Each pedal of the trainer turns on a spindle that stands out from its crank. The crank is 18 mm thick and tapped M20 × 1.5 right through. A 3.2 mm cover lies on its outer face, with a 29 mm hole round the spindle.

The pedal has one double-row ball bearing, 17 mm bore and 17.5 mm wide, with an inner ring 24.5 mm outside. The bearing's inner face must sit 7 mm from the crank's outer face. An M8 screw with a large washer holds the inner ring from the outside.

The foot pushes with 400 N, 92.5 mm beyond the bearing's inner face. The cranks run both ways, so the spindle must be tightened firmly and hold. Allow for 600 a year.

The bending decides the steel. 400 N × 92.5 mm is 37 N m, and at the root of the 17 mm bearing seat, less the core hole for the end screw, that makes about 79 MPa. The load reverses with every turn, so I choose 42CrMo4 bar, already quenched and tempered, and turn it.

An 18 mm length of M20 × 1.5 fills the crank, with a relief before the collar so that the collar seats flat. The collar is 28 mm, to pass the 29 mm hole in the cover, and has two flats 24 mm apart for a spanner. A 21 mm step, 1 mm high, touches only the bearing's inner ring.

The seat ends 0.5 mm short of the bearing's outer face, so the M8 screw clamps the ring and not the spindle. Its thread is 15 mm deep. Threadlocker keeps the crank thread from working loose in either direction.

The model, in build123d:

```python
"""Pedal spindle.

z = 0 is the threaded end, level with the crank's inner face, and z points outward:
the crank's outer face lies at z = 18, the bearing's inner face at z = 25.
The table of holes serves the whole trainer, so many sizes and comments below belong to other parts and don't shape the spindle.
"""

import math
from collections import namedtuple
from build123d import *

NEAR, FAR = -1, 1  # the user's right and left
SIDES = (NEAR, FAR)
PX, NX, PY, NY, PZ, NZ = (1, 0, 0), (-1, 0, 0), (0, 1, 0), (0, -1, 0), (0, 0, 1), (0, 0, -1)
LOW = (Align.CENTER, Align.CENTER, Align.MIN)
PITCH = {3: 0.5, 4: 0.7, 5: 0.8, 6: 1, 8: 1.25, 10: 1.5, 12: 1.75}  # ISO metric coarse
Hole = namedtuple("Hole", "at along d depth kind")  # kind: drill, ream, tap, fine (tapped with the fine pitch), all through, or blind (tapped)


def sin(a):
    return math.sin(math.radians(a))


def cos(a):
    return math.cos(math.radians(a))


def tan(a):
    return math.tan(math.radians(a))


def polar(r, a, about=(0, 0)):
    return about[0] + r * cos(a), about[1] + r * sin(a)


def belt_centres(small, large, teeth):
    """Distance between two pulleys at which a belt of so many teeth is taut."""
    r1, r2, c = small * BELT_PITCH / math.tau, large * BELT_PITCH / math.tau, teeth * BELT_PITCH / 3
    for _ in range(20):
        a = math.asin((r1 - r2) / c)
        c = (teeth * BELT_PITCH - r1 * (math.pi + 2 * a) - r2 * (math.pi - 2 * a)) / (2 * math.cos(a))
    return c


LEG_X = 10
LEG_Z = 295
HEAD_Z = 888
HAND_TURN = -58
PEDAL_RADII, GRIP_RADIUS = (75, 110), 114
LEAN, COLUMN_X = 25, 486  # the column's lean, and where its axis meets the floor
LIFT = 50
TILT_Z = 1036


def column(u, w):
    """x and z of the point that lies u ahead of the column's axis and w up along it."""
    return COLUMN_X + u * cos(LEAN) - w * sin(LEAN), u * sin(LEAN) + w * cos(LEAN)


def on_column(x, z):
    return polar(math.hypot(x - COLUMN_X, z), math.degrees(math.atan2(z, x - COLUMN_X)) - LEAN)


BASE_Z, BASE_T = 20, 8
BASE_TOP = BASE_Z + BASE_T
CHANNEL_X = 381
CHANNEL_T = 4
REAR_FOOT = (-239, 182)
WING_SCREWS = [(CHANNEL_X + s * 75, 74) for s in SIDES]
END_T = 2
ARCH_Z = 104
ARCH_SCREWS = [(CHANNEL_X + s * 36, ARCH_Z) for s in SIDES]
LUG_T = 15
TUBE_D = 140
TUBE_W = 100
TUBE_T = 3
ENTRY_W = 235
ENTRY_Y = 18
ENTRY_D = 25
GUSSET_T = 5
BEAM_D = 80
BEAM_W = 40
BEAM_T = 3
GLIDE_LEVELS, GLIDE_Y = {"rear": (450, 765), "front": (370, 700), "side": (370, 700)}, 19  # the head bears on the upper rear and the lower front ones, 395 apart
GLIDE = [(24, 10.5)]  # turned pieces: diameter, and the height at which it ends
CLAMP_W, STOP_U, CLAMP_BLOCK = 580, -30, (76, 44, 12)  # height lock on the far side
PLUNGER_THREAD = 16
PLUNGER_PIN = 8
LIFT_STEP = 25
COVER_BOSS = (14, 6)
SPRING_U = 32
SPRING_LOW = 140
SPRING_HIGH = 445
COLUMN_SCREWS = [(52, 165), (52, 357), (52, 660)]  # across and along the column; the top one is painted over
HOUSING_SCREWS = [(LEG_X - 26, 195), (LEG_X - 26, 388)]  # behind the disc
DRAFT = 1
DISC_SCREWS = [(0, -21), (0, 21), (46, 0)]
BELT_PITCH, SMALL_TEETH = 5, 24  # HTD 5M
Drive = namedtuple("Drive", "teeth belt_teeth belt_w pulley_y face_y frame depth length shaft pilot screw pcd magnet sockets")
LEG = Drive(teeth=96, belt_teeth=160, belt_w=20, pulley_y=23, face_y=15, frame=60, depth=64, length=172, shaft=14, pilot=50, screw=5, pcd=70, magnet=50, sockets=[(140, -37, z) for z in (-54, -40)])
ARM = Drive(teeth=48, belt_teeth=68, belt_w=15, pulley_y=28, face_y=22, frame=52, depth=54, length=122, shaft=12, pilot=35, screw=4, pcd=56, magnet=-32, sockets=[(122, -4, z) for z in (-20, -36)])
LEG_MOTOR_Z = 100
LEG_MOTOR_X = LEG_X + math.sqrt(belt_centres(SMALL_TEETH, LEG.teeth, LEG.belt_teeth) ** 2 - (LEG_Z - LEG_MOTOR_Z) ** 2)
B6001 = (12, 28, 8, 17.1)
B3203 = (17, 40, 17.5, 24.5)
LEG_HUB_Y, ARM_HUB_Y = (-57, 21), (-52, 26)
BRACKET_T = 5
BRACKET_SCREW = (36, 43)
COVER_PROPS = [(-41, -20), (41, 20)]  # from the motor's axis: two standoffs keep the left cover off the pulley
Shaft = namedtuple("Shaft", "d crank_y crank_t square screw hub_y key_y pinch")
Pinch = namedtuple("Pinch", "d length x seat clear head slit_to")  # the screw that draws a crank's slit shut on all four faces of the square
LEG_SHAFT = Shaft(25, 67, 18, 17, 8, LEG_HUB_Y, LEG.pulley_y + 14, Pinch(8, 25, -17, 9, 9, 14, 20))
HAND_SHAFT = Shaft(17, 146, 12, 12, 6, ARM_HUB_Y, ARM.pulley_y + 12, Pinch(5, 20, -13, 7, 5.5, 9, 17))
SLIDING = -0.02
CRANK_PCD = 32
RESISTOR_HOLES = [(-18.5, -36), (18.5, 36)]
SINK, SINK_BASE, SINK_LEG, FINS, FIN = (100, 150, 30), 6, 9, 8, (2, 22)  # the braking resistor's heat sink stands on its outer legs, over the air inlets
FIN_PITCH = (SINK[0] - 2 * SINK_LEG + FIN[0]) / (FINS + 1)
SINK_SCREWS = [(s * (SINK[0] - SINK_LEG) / 2, y) for s in SIDES for y in (-60, 60)]
THERMOSTAT_X = 4 * FIN_PITCH
BIMETAL_THERMOSTAT_PITCH = 24  # between the screws
FAN_AT = (352, 84)
FAN_PITCH = 50
FAN_HOLES = [(s * FAN_PITCH / 2, k * FAN_PITCH / 2) for s in SIDES for k in SIDES]
EARTH_AT = (340, -314)
TRAY_T = 2
TRAY_SCREWS = [(32, 155), (32, 240), (228, LEG_Z)]
SERVO_AT = [(100, 212), (190, 212)]
SERVO_EARS = 48
SERVO_SCREWS = [(x, z + s * SERVO_EARS) for x, z in SERVO_AT for s in SIDES]
BOARD_AT = (128, 367)
BOARD_HOLES = [(x, y) for x in (-55, 55) for y in (-55, 55)]
SPINDLE_SEAT, SPINDLE_FLATS = 28, {20: 17, 28: 24}  # spanner flats by the collar's diameter


def spindle_sizes(d, length, collar_d, collar, relief_d, relief, bore, seat):
    """Turned steps, and the thread's relief (floor, from, width). The seat ends 0.5 short, so that its screw clamps the inner rings."""
    return [(d, length), (collar_d, length + collar - 1), (bore + 4, length + collar), (bore + SLIDING, length + collar + seat - 0.5)], (relief_d, length - relief, relief)


PEDAL_COLLAR, GRIP_COLLAR = 7, 6
PEDAL_SPINDLE = spindle_sizes(20, LEG_SHAFT.crank_t, 28, PEDAL_COLLAR, 17.7, 2.5, B3203[0], B3203[2])
GRIP_SPINDLE = spindle_sizes(10, HAND_SHAFT.crank_t, 20, GRIP_COLLAR, 8.5, 2, B6001[0], SPINDLE_SEAT)
PEDAL_Y = LEG_SHAFT.crank_y + LEG_SHAFT.crank_t + PEDAL_COLLAR
HUB_LIP, PEDAL_HUB_L = 2, 24.5  # the lip keeps the pedal on its bearing
CARRIER_T, SOLE_DROP = 6, 70
CARRIER_Y = PEDAL_Y - HUB_LIP + PEDAL_HUB_L - CARRIER_T
SHELL_W = 124
SHELL_H = 50
SHELL_WALL = 3.5
HEEL_X = -110
SHELL_Y = CARRIER_Y + CARRIER_T + 70
SHELL_SCREWS = [(x, y) for x in (-16, 104) for y in (-28, 28)]
RIVET_H = 23
RIVET_APART = 12
INSTEP_X = -50
INSTEP_LEAN = 40
TOE_X = 82
STAY_T = 6
STAY_LEAN = 12
STAY_PIVOT = (-45, 0)
STAY_L = 213
STAY_TAIL, STAY_STEP = 46, 13  # the thumb screw in the stay's tail goes into one of three holes, so many degrees apart
CUFF_SCREW = 18
POST_W = 80
POST_T = 4
POST_TOP = 848
POST_PLATE_T = 10
BLOCK_X = -2
BLOCK_L = 64
BLOCK_HALF = 44
BLOCK_TOP = 924
BLOCK_BORE = 48
BLOCK_Z = POST_TOP + POST_PLATE_T
HEAD_BOLTS = [(x, y) for x in (6, 42) for y in (-32, 32)]
LEVER_X = 20
END_PLATE_X = -24
SPIGOT_L = BLOCK_X + BLOCK_L + 2.2 - END_PLATE_X
RING_T, RING_PCD, RING_LUG, STOP_Y = 5, 36, (12, 35), 33.5
STOP_DROP = RING_LUG[0] / 2 + 4.25  # the lug meets the head of an M5 cap screw
HEAD_PLATE_T = 4
HEAD_PLATE_Y = 50
HEAD_Y, HEAD_SCREWS = 62.5, [(74, 907), (164, 907)]
ARM_T = 3
STEM_Z = BLOCK_TOP + HEAD_PLATE_T + 3
TURN_GROOVE = (27, 30.5, 7)
DOWEL_ANGLE = 156.3
STEM_L = TILT_Z + 14 - STEM_Z
STEM_FLATS = 40
TILT_HOLE, FOLD_PIN, FOLD_R = 10.2, (6, 50), 16  # the pin lies so far below the tilt axis, and ends the fold
STEM = [(48, STEM_L)], [(33.4, STEM_L)]
FRICTION_T = 1.5
YOKE_T = 4
YOKE_Y = STEM_FLATS / 2 + FRICTION_T


def from_top(places, t, d, kind="tap", depth=None):
    return [Hole((x, y, t), NZ, d, depth or t, kind) for x, y in places]


def bolt_circle(pcd, count, start=0):
    return [polar(pcd / 2, start + k * 360 / count) for k in range(count)]


def through_beam(places, d):
    return [Hole((x - LEG_X, s * BEAM_W / 2, z - BASE_TOP), (0, -s, 0), d, BEAM_T, "tap") for x, z in places for s in SIDES]


GLIDE_SEATS = [((s * (TUBE_D / 2 - TUBE_T), y, w), (s, 0, 0)) for s, wall in zip(SIDES, ("rear", "front")) for w in GLIDE_LEVELS[wall] for y in (-GLIDE_Y, GLIDE_Y)]
GLIDE_SEATS += [((0, s * (TUBE_W / 2 - TUBE_T), w), (0, s, 0)) for s in SIDES for w in GLIDE_LEVELS["side"]]
BRACKET_SCREWS = [(LEG_MOTOR_X + s * BRACKET_SCREW[0], BRACKET_SCREW[1]) for s in SIDES]
STAY_HOLES = [STAY_PIVOT, *[polar(STAY_TAIL, 270 + STAY_LEAN + k * STAY_STEP, STAY_PIVOT) for k in (0, -1, 1)]]
FAN_SCREWS = [(FAN_AT[0] + x, FAN_AT[1] + z) for x, z in FAN_HOLES]
THERMOSTAT_SCREWS = [(THERMOSTAT_X, s * BIMETAL_THERMOSTAT_PITCH / 2) for s in SIDES]
HUB_COVER_SCREWS = bolt_circle(CRANK_PCD, 2, 90)
HAND = {1: "right", 2: "left"}
ARM_SENSOR = polar(ARM.magnet, HAND_TURN)
HOLES = {
    "base plate": from_top([(REAR_FOOT[0], s * REAR_FOOT[1]) for s in SIDES] + BRACKET_SCREWS, BASE_T, 8),
    "cross channel": from_top([(EARTH_AT[0] - CHANNEL_X, EARTH_AT[1])], CHANNEL_T, 4),
    "channel end": from_top(WING_SCREWS + FAN_SCREWS, END_T, 4),
    "heat sink": from_top(RESISTOR_HOLES, SINK[2], 4, depth=SINK_BASE) + from_top(THERMOSTAT_SCREWS, SINK[2], 3, depth=SINK_BASE) + [Hole((x, y, 0), PZ, 4, 9, "blind") for x, y in SINK_SCREWS],
    "motor bracket": [Hole((x, LEG.face_y + BRACKET_T, LEG_MOTOR_Z - BASE_TOP + z), NY, 4, BRACKET_T, "tap") for x, z in COVER_PROPS],
    "wheel lug": from_top([(0, 0)], LUG_T, 8),
    "gusset": from_top([column(SPRING_U, SPRING_LOW)], GUSSET_T, 6) + from_top(ARCH_SCREWS, GUSSET_T, 4),
    "column tube": [Hole(tuple(Vector(p) + Vector(n) * TUBE_T), tuple(-Vector(n)), GLIDE[0][0], TUBE_T, "fine") for p, n in GLIDE_SEATS]
    + [Hole((-TUBE_D / 2, s * ENTRY_Y, ENTRY_W), PX, ENTRY_D, TUBE_T, "drill") for s in SIDES]
    + [Hole((u, s * TUBE_W / 2, w), (0, -s, 0), 5, TUBE_T, "drill") for u, w in COLUMN_SCREWS + [on_column(*ARCH_SCREWS[1])] for s in SIDES]
    + [Hole((u, TUBE_W / 2, w), NY, d, TUBE_T, "drill") for u, w, d in ((0, CLAMP_W, PLUNGER_THREAD + 0.5), (STOP_U, CLAMP_W, 9), (SPRING_U, SPRING_LOW, 6.6))],
    "cover boss": from_top([(0, 0)], COVER_BOSS[1], 4),
    "clamp block": from_top([(0, 0)], CLAMP_BLOCK[2], PLUNGER_THREAD, "fine") + from_top([(STOP_U, 0)], CLAMP_BLOCK[2], 8),
    "leg beam": through_beam(HOUSING_SCREWS, 4) + [Hole((0, s * BEAM_W / 2, LEG_Z + LEG.magnet - BASE_TOP), (0, -s, 0), d, BEAM_T, kind) for s, d, kind in ((NEAR, 8.5, "drill"), (FAR, 8, "fine"))] + through_beam(TRAY_SCREWS[:2], 4)[::2],
    "tie": [Hole((TRAY_SCREWS[2][0] - LEG_X - BEAM_D / 2, -BEAM_W / 2, 0), PY, 4, BEAM_T, "tap")],
    "tray": from_top(SERVO_SCREWS, TRAY_T, 5.4, "ream") + from_top([(BOARD_AT[0] + x, BOARD_AT[1] + z) for x, z in BOARD_HOLES], TRAY_T, 4.2, "ream"),
    "leg crank": from_top([(r, 0) for r in PEDAL_RADII], LEG_SHAFT.crank_t, PEDAL_SPINDLE[0][0][0], "fine") + from_top(DISC_SCREWS, LEG_SHAFT.crank_t, 4, "blind", 8),
    "hand crank": from_top([(GRIP_RADIUS, 0)], HAND_SHAFT.crank_t, GRIP_SPINDLE[0][0][0], "fine") + [Hole((x, y, 0), PZ, 3, 7, "blind") for x, y in HUB_COVER_SCREWS],
    **{name: [Hole((0, 0, rows[-1][1]), NZ, d, depth, "blind")] for name, (rows, _), d, depth in (("pedal spindle", PEDAL_SPINDLE, 8, 15), ("grip spindle", GRIP_SPINDLE, 5, 11))},
    **{f"{HAND[k]} pedal carrier": [Hole((x, 0, z), (0, s, 0), 6, CARRIER_T, "tap") for x, z in STAY_HOLES] + [Hole((x, s * (SHELL_Y - CARRIER_Y + y), -SOLE_DROP), NZ, 4, CARRIER_T, "tap") for x, y in SHELL_SCREWS] for k, s in zip(HAND, SIDES)},
    "calf stay": from_top([(STAY_L + k * CUFF_SCREW, 0) for k in range(-3, 2)], STAY_T, 5),  # three heights for the cuff
    "post": [Hole((SPRING_U, POST_W / 2, SPRING_HIGH), NY, 6.6, POST_T, "drill")] + [Hole((0, POST_W / 2, CLAMP_W + w), NY, PLUNGER_PIN + 0.2, POST_T, "drill") for w in range(-LIFT, LIFT + 1, LIFT_STEP)],
    "post plate": from_top(HEAD_BOLTS, POST_PLATE_T, 6),
    "swivel block": [Hole((x - BLOCK_X, y, BLOCK_TOP - HEAD_Z), NZ, 6.6, BLOCK_TOP - BLOCK_Z, "drill") for x, y in HEAD_BOLTS]
    + [Hole((BLOCK_L, s * STOP_Y, -STOP_DROP), NX, 5, 11, "blind") for s in SIDES] + [Hole((LEVER_X - BLOCK_X, -BLOCK_HALF, 0), PY, 12, BLOCK_HALF - BLOCK_BORE / 2 + 1, "tap")],
    "head plate": [Hole((x, s * HEAD_PLATE_Y, z - BLOCK_TOP), (0, -s, 0), 4, HEAD_PLATE_T, "tap") for x, z in HEAD_SCREWS for s in SIDES] + from_top(HEAD_BOLTS, HEAD_PLATE_T, 6.6, "drill"),
    "spigot": [Hole((x, y, SPIGOT_L), NZ, 4, 9, "blind") for x, y in bolt_circle(RING_PCD, 3, 30)],
    "stop ring": from_top(bolt_circle(RING_PCD, 3, 30), RING_T, 4.5, "drill"),
    "arm channel": [Hole((ARM_SENSOR[0], ARM.face_y + ARM_T, ARM_SENSOR[1]), NY, 8, ARM_T, "fine")],
    "cross bar": [Hole((0, 0, 0), PZ, 6, 15, "blind"), Hole((0, 0, 2 * HEAD_Y), NZ, 6, 15, "blind")],
    "stem pin": [Hole((*polar(TURN_GROOVE[0] / 2, 90 + s * DOWEL_ANGLE), TURN_GROOVE[1] + TURN_GROOVE[2] / 2), (*polar(-1, 90 + s * DOWEL_ANGLE), 0), 4.98, 7, "ream") for s in SIDES],
    "stem": [Hole((0, STEM[0][0][0] / 2, TURN_GROOVE[1] + TURN_GROOVE[2] / 2 + BLOCK_TOP - STEM_Z), NY, 6, 8, "tap")]
    + [Hole((0, STEM_FLATS / 2, TILT_Z - STEM_Z - drop), NY, d, STEM_FLATS, kind) for drop, d, kind in ((0, TILT_HOLE, "drill"), (FOLD_R, FOLD_PIN[0] - 0.02, "ream"))],
    "yoke": [Hole((YOKE_Y + YOKE_T, 0, 0), NX, TILT_HOLE, 2 * (YOKE_Y + YOKE_T), "drill")],
    **{name: [Hole((0, 0, s * (k.crank_y + k.crank_t - 1)), (0, 0, -s), k.screw, 2.5 * k.screw, "blind") for s in SIDES] for name, k in (("leg shaft", LEG_SHAFT), ("hand shaft", HAND_SHAFT))},
}


def drills(name):
    """What the holes of a piece take away. A blind thread has three pitches of core hole and the drill's point below it."""
    tools = []
    for at, along, d, depth, kind in HOLES[name]:
        if kind == "blind":
            core, deep = (d - PITCH[d]) / 2, depth + 3 * PITCH[d]
            shape = [(d / 2, depth), (core, depth), (core, deep), (0, deep + core / tan(59))]
        else:
            shape = [(d / 2, depth + 0.5), (0, depth + 0.5)]
        with BuildPart() as tool:
            with BuildSketch(Plane.XZ):
                Polygon((0, -0.5), (d / 2, -0.5), *shape, align=None)
            revolve(axis=Axis.Z)
        tools.append(tool.part.moved(Location(Plane(at, z_dir=along))))
    return tools


def steps(rows, lead=0.5, inside=False, start=0):
    """Radius and height of each corner of a turned outside or bore, with a lead-in at both ends."""
    points, z, way = [], start, lead if inside else -lead
    for d, end in rows:
        points += [(d / 2, z), (d / 2, start + end)]
        z = start + end
    (r0, z0), (r1, z1) = points[0], points[-1]
    return [(r0 + way, z0), (r0, z0 + lead), *points[1:-1], (r1, z1 - lead), (r1 + way, z1)]


def turned(outside, inside=None, grooves=(), holes=None, lead=0.5):
    bore = steps(inside, inside=True)[::-1] if inside else [(0, outside[-1][1]), (0, 0)]
    with BuildPart() as part:
        with BuildSketch(Plane.XZ):
            Polygon(*steps(outside, lead), *bore, align=None)
            for floor, z, width in grooves:
                with Locations((floor / 2, z)):
                    Rectangle(20, width, align=Align.MIN, mode=Mode.SUBTRACT)
        revolve(axis=Axis.Z)
        if holes:
            add(drills(holes), mode=Mode.SUBTRACT)
    return part.part


def spindle(rows, relief, holes):
    with BuildPart() as part:
        add(turned(rows, grooves=[relief], holes=holes))
        with Locations([(0, s * (SPINDLE_FLATS[rows[1][0]] / 2 + 5), rows[0][1]) for s in SIDES]):
            Box(rows[1][0], 10, rows[2][1] - rows[0][1], align=LOW, mode=Mode.SUBTRACT)  # spanner flats
    return part.part


def wall_y(height):
    """The outside of the shell's wall, so high above its sole."""
    return SHELL_W / 2 - (SHELL_H - height) * tan(DRAFT)


INSTEP_RIVETS, TOE_RIVETS = ([polar(s * RIVET_APART, -lean, (x, RIVET_H)) for s in SIDES] for x, lean in ((INSTEP_X, INSTEP_LEAN), (TOE_X, 0)))
HOLES["foot shell"] = [Hole((x - HEEL_X, s * wall_y(h), SHELL_H - h), (0, -s * cos(DRAFT), -sin(DRAFT)), 4.2, SHELL_WALL, "drill") for x, h in INSTEP_RIVETS + TOE_RIVETS for s in SIDES]

result = spindle(*PEDAL_SPINDLE, 'pedal spindle')
```
